Design the door that closes a truck's battery bay at its front right corner. Coordinates are x forward, y left, z up from the floor.

The side wall's outer face is y = -690. Its opening runs from x = -858 to the front corner at x = -470, and from z = 305 to 915. Between x = -858 and -640 it rises to z = 990, so that a hand can reach the battery plug. The front wall's face is x = -470; your part may lap it as far as y = -520.

Two hinges turn about x = -858, outside the skin. Their M6 screws are at x = -825, z = 442, 472, 779 and 809. Two M8 wing screws enter the front wall at y = -625, z = 417 and 736.

The battery is bolted down separately and ends 85 mm inside the skin, or 38 mm at the bolt lug on its foot, so the door carries only itself and knocks. It must open without a handle standing out into the aisle. Quantity: 300 a year.

The hinges are on the side and the wing screws on the front, so one sheet has to turn the corner. I laser-cut it from 3 mm S235 and make a single bend with a 3 mm inside radius. The side is 388 long and the front return 135, enough to pass the screws at y = -625 with metal all round.

The outline keeps 3 mm from the opening's rear, lower and upper edges. A tab 212 wide continues up to z = 987 and covers the plug's access; its top corners have a radius of 12.

A slot of 200 x 32 takes gloved fingers, so no handle projects. The sheet weighs about 324,000 mm² x 3 x 7.85e-6 = 7.6 kg, which two hinges carry easily. The bend also stiffens the free edge. Screw holes are 6.6 and 9 mm, for some adjustment, and the cut edges are broken by 0.4 where hands touch them.

CAD program (CadQuery, mm):

```python
"""Battery door."""

import cadquery as cq

SIDES = (-1, 1)  # below and above a hinge's middle
CLEAR = {3: 3.4, 4: 4.5, 5: 5.5, 6: 6.6, 8: 9, 10: 11, 12: 13.5, 16: 17.5, 20: 22}  # ISO 273 medium
EDGE_BREAK = 0.4  # on the cut edges of the outside plates
BODY_FRONT = -470
BODY_Y = 690
SILL_Z = 305
COVER_T = 3
DOOR_X, DOOR_TOP, DOOR_TAB_X, DOOR_TAB_Z, DOOR_GAP = -858, 915, -640, 990, 3
HINGE_ZS, HINGE_PITCH, HINGE_REACH = (457, 794), 30, 33
DOOR_BOLTS = [(-625, 417), (-625, 736)]

bottom, top = SILL_Z + DOOR_GAP, DOOR_TAB_Z - DOOR_GAP
left, right = DOOR_X + DOOR_GAP, DOOR_TAB_X - DOOR_GAP
front = BODY_FRONT + COVER_T
bend = 2 * COVER_T  # outside radius of the fold


def is_cut_edge(edge):
    """The edges round both skins, but for those of round holes."""
    center = edge.Center()
    across = edge.Length() < COVER_T + 0.01
    fold_line = edge.geomType() == "LINE" and center.x > front - bend - 0.1 and center.y < -BODY_Y + bend + 0.1
    return not (across or fold_line or edge.IsClosed())


side = cq.Workplane("XZ", origin=(0, -BODY_Y, 0))

tab = (
    side.center((left + right) / 2, (bottom + top) / 2)
    .rect(right - left, top - bottom)
    .extrude(-COVER_T)
    .edges("|Y")
    .edges(">Z")
    .fillet(12)
)

door = (
    cq.Workplane("XY", origin=(0, 0, bottom))
    .moveTo(left, -BODY_Y)
    .lineTo(front - bend, -BODY_Y)
    .tangentArcPoint((front, -BODY_Y + bend), relative=False)
    .lineTo(front, -555)
    .lineTo(BODY_FRONT, -555)
    .lineTo(BODY_FRONT, -BODY_Y + bend)
    .tangentArcPoint((front - bend, -BODY_Y + COVER_T), relative=False)
    .lineTo(left, -BODY_Y + COVER_T)
    .close()
    .extrude(DOOR_TOP - DOOR_GAP - bottom)
    .union(tab)
)

# hand slot
door = door.copyWorkplane(side).pushPoints([(-668, 873)]).slot2D(200, 32).cutBlind(-COVER_T)

door = (
    door.copyWorkplane(side)
    .pushPoints([(DOOR_X + HINGE_REACH, z + s * HINGE_PITCH / 2) for z in HINGE_ZS for s in SIDES])
    .circle(CLEAR[6] / 2)
    .cutBlind(-COVER_T)
)

door = (
    door.copyWorkplane(cq.Workplane("YZ", origin=(BODY_FRONT, 0, 0)))
    .pushPoints(DOOR_BOLTS)
    .circle(CLEAR[8] / 2)
    .cutBlind(COVER_T)
)

result = door.edges().filter(is_cut_edge).chamfer(EDGE_BREAK)
```
